The shaft brings the torque of a small gear motor out to the customer's wheel or coupling. From the outside of the back plate, z = 0, going up:

- z 0 to 1.3: back bush, bore 2.03 mm, with its thrust face at 1.3. Nothing may stand out below z = 0.
- z 1.4 to 3.1: a brass sleeve with a 2.98 mm bore, pressed on. It must meet the thrust face before the shaft does.
- z 3.1 to 5.3: the output gear, put on from the back end. Its bore will be made to suit the shaft.
- z 5.3 to 8.6: a loose brass spacer, bore 3.03 mm, slipped on from the front end. It stands between the gear and the front bush, and so keeps the shaft from being pulled out.
- z 8.7 to 10.5: front bush, bore 3.03 mm.
- Beyond the mounting face at z 10: standard hubs for 3 mm round shafts. The shaft reaches at least 25 mm past this face.

It turns at 98 rpm, greased, indoors. A hard stop gives 0.2 N m. A wheel at the tip pushes sideways with 2 N. Order size: 100,000 a year.

Hubs and the front bush both want a true 3 mm, so the shaft is ground to 3 h6 from z = 1.5 up. I take stainless steel 420, tempered to 800 MPa, because its bare end stays outside the grease.

It ends at z = 40, 30 mm beyond the mounting face. With 2 N there, bending at the front bush is 2 x 29.5/2.65 = 22 MPa.

Two milled flats, 2.5 mm across, run from the journal to z = 5.3. The gear slides up them and stops where they end, so no collar or pin is needed. At 0.2 N m the edges of the flats see about 200 MPa over the gear's 2.2 mm. The sleeve grips the round lands between the flats and backs the gear up. If the shaft is pulled outward, the spacer stops only the gear; the press of sleeve and gear keeps the shaft from sliding out of it.

The 2 mm journal starts at z = 0.1, inside the plate. Its shoulder lies at z = 1.5, 0.1 mm behind the sleeve's end, so the sleeve takes the thrust. Chamfers of 0.3 lead in the hubs, the sleeve and the bush.

The model, in FreeCAD:

```python
"""Output shaft. Ground to 3 h6 for hubs, wheels and couplings. The gear is pressed on two flats, and stops where they end."""

import FreeCAD as App
import Part
from FreeCAD import Vector

HEIGHT = 10
PLATE = 0.9
OUTPUT_PLAY = 0.2
TOP_ROOM, ROOM, OUTPUT_ROOM = 0.2, 0.25, 0.3  # to the front plate, between wheels that pass each other, and to the output gear
WHEEL_W = 0.7
WIDE_WHEEL_W = 1.4
SECOND_WHEEL_Z = HEIGHT - PLATE - TOP_ROOM - WHEEL_W
THIRD_WHEEL_Z = SECOND_WHEEL_Z - ROOM - WHEEL_W
WIDE_WHEEL_Z = THIRD_WHEEL_Z - ROOM - WIDE_WHEEL_W
OUTPUT_GEAR_TOP = WIDE_WHEEL_Z - OUTPUT_ROOM
SHAFT_D, SHAFT_OUT, SHAFT_CHAMFER = 3, 30, 0.3
JOURNAL_D, SHAFT_RECESS = 2, 0.1  # the shaft's back end
SHAFT_FLATS = 2.5  # across the two flats under the gear
FLANGE = 0.4
THRUST = PLATE + FLANGE + OUTPUT_PLAY / 2  # from each outer face to the end of a sleeve
SHAFT_SHOULDER = THRUST + 0.1  # stands back inside the short sleeve


def rims(part, *where):
    """The circular edges about Z at each (diameter, z)."""
    circles = [e for e in part.Edges if isinstance(e.Curve, Part.Circle)]
    return [e for e in circles for d, z in where if abs(e.Curve.Radius - d / 2) < 1e-4 and (e.Curve.Center - Vector(0, 0, z)).Length < 1e-4]


def with_flats(blank, across, low, high):
    right = Part.makeBox(across, 2 * across, high - low, Vector(across / 2, -across, low))
    left = Part.makeBox(across, 2 * across, high - low, Vector(-1.5 * across, -across, low))
    return blank.cut(right).cut(left)


tip = HEIGHT + SHAFT_OUT
journal = Part.makeCylinder(JOURNAL_D / 2, SHAFT_SHOULDER - SHAFT_RECESS, Vector(0, 0, SHAFT_RECESS))
shaft = Part.makeCylinder(SHAFT_D / 2, tip - SHAFT_SHOULDER, Vector(0, 0, SHAFT_SHOULDER))
shaft = shaft.fuse(journal).removeSplitter()
shaft = shaft.makeChamfer(SHAFT_CHAMFER, rims(shaft, (SHAFT_D, tip), (SHAFT_D, SHAFT_SHOULDER), (JOURNAL_D, SHAFT_RECESS)))

result = with_flats(shaft, SHAFT_FLATS, 0, OUTPUT_GEAR_TOP)
Part.show(result)
```
